A swashplate is kept in step by a folding pair of links, and this is the outer one of the pair, 40 a year. At one end it hinges on its partner by a shoulder screw with an M6 thread 11 mm long; 56 mm away is the ball of an M6 rod end, whose stud reaches 36 mm back from the ball's centre and needs room for a 3 mm lock nut. The ball follows the plate through 26 mm of lift and 8 degrees of tilt, and a drag of about 5 N m on the plate reaches it as some 50 N sideways, along the hinge's axis.

The side load bends the link across its thickness. At the hinge, 50 N x 56 mm = 2.8 N m works on a section of 8 x 10 mm beside the thread, which gives 21 MPa. Strength is not the issue; the threads set the size.

The stud's M6 hole runs lengthwise, so 10 mm of thickness leaves 2 mm of wall over it, and it also gives the shoulder screw nearly its full thread. I make the link 14 mm wide and round it at the hinge so that it can fold. It ends 25 mm from the ball, so 11 mm of stud is screwed in and the lock nut has its place. The hole is tapped 13 mm deep and stops short of the hinge thread.

Both threads are cut directly in the part, so I mill it from 7075.

The model, in build123d:

```python
"""Scissor link."""

from collections import namedtuple
from functools import cache
from build123d import *

ROD_END_REACH = 25
PIVOT_W = 10
SCISSOR_LINK = 56
PITCH = {3: 0.5, 4: 0.7, 5: 0.8, 6: 1, 8: 1.25, 10: 1.5, 12: 1, 16: 1.5}  # M12 and M16 are fine threads
X = Vector(1, 0, 0)
Z = Vector(0, 0, 1)
SHARP = "sharp"


def outline(corners):
    """A polygon; a third number at a corner rounds it to that radius."""
    with BuildSketch() as sketch:
        Polygon(*[corner[:2] for corner in corners], align=None)
        for corner in corners:
            if len(corner) > 2:
                fillet(sketch.vertices().sort_by_distance((*corner[:2], 0))[0], corner[2])
    face = sketch.face()
    return face if face.normal_at().Z > 0 else -face


def turning(corners, edge=0.5):
    """Half the section of a turned piece, (radius, z), with its square outside corners chamfered; SHARP after a corner leaves it."""
    points = [Vector(*corner[:2]) for corner in corners]
    sense = sum(a.cross(b).Z for a, b in zip(points, points[1:] + points[:1]))
    broken = []
    for a, b, c, corner in zip(points[-1:] + points, points, points[1:] + points[:1], corners):
        size = 0 if SHARP in corner else min(edge, (a - b).length / 2.5, (c - b).length / 2.5)
        if size and b.X and (b - a).cross(c - b).Z * sense > 0 and abs((b - a).dot(c - b)) < 1e-6:
            broken += [b + (a - b).normalized() * size, b + (c - b).normalized() * size]
        else:
            broken.append(b)
    return Plane.XZ * outline([(p.X, p.Y) for p in broken])


Bore = namedtuple("Bore", "at along d depth kind sink left", defaults=("drill", 0, False))


def drilled(holes):
    """What the holes take out. Threads stand at their major diameter; the tap drill goes three pitches further."""
    tools = []
    for hole in holes:
        r, end = hole.d / 2, hole.depth
        side = [(hole.sink / 2, -0.5), (hole.sink / 2, 0), (r, hole.sink / 2 - r)] if hole.sink else [(r, -0.5)]
        side.append((r, end))
        if hole.kind == "tap":
            r, end = r - PITCH[hole.d] / 2, end + 3 * PITCH[hole.d]
            side += [(r, hole.depth), (r, end)]
        point = 0.6 * r * (hole.kind in ("tap", "blind"))
        tools.append(Plane(hole.at, z_dir=hole.along) * Solid.revolve(turning([(0, -0.5), *side, (0, end + point)], 0), 360, Axis.Z))
    return tools


def plate_of(face, thickness, holes=()):
    """A flat piece on z = 0 with its drilled holes."""
    with BuildPart() as piece:
        extrude(face, thickness, dir=Z)
        if holes:
            add(drilled(holes), mode=Mode.SUBTRACT)
    return piece.part


SCISSOR_LINK_HOLES = [Bore((0, 0, PIVOT_W), -Z, 6, PIVOT_W, "tap through"), Bore((SCISSOR_LINK - ROD_END_REACH, 0, PIVOT_W / 2), -X, 6, 13, "tap")]


@cache
def make_scissor_link():
    end = SCISSOR_LINK - ROD_END_REACH
    return plate_of(outline([(-8, -7, 6.5), (end, -7), (end, 7), (-8, 7, 6.5)]), PIVOT_W, SCISSOR_LINK_HOLES)


result = make_scissor_link()
```
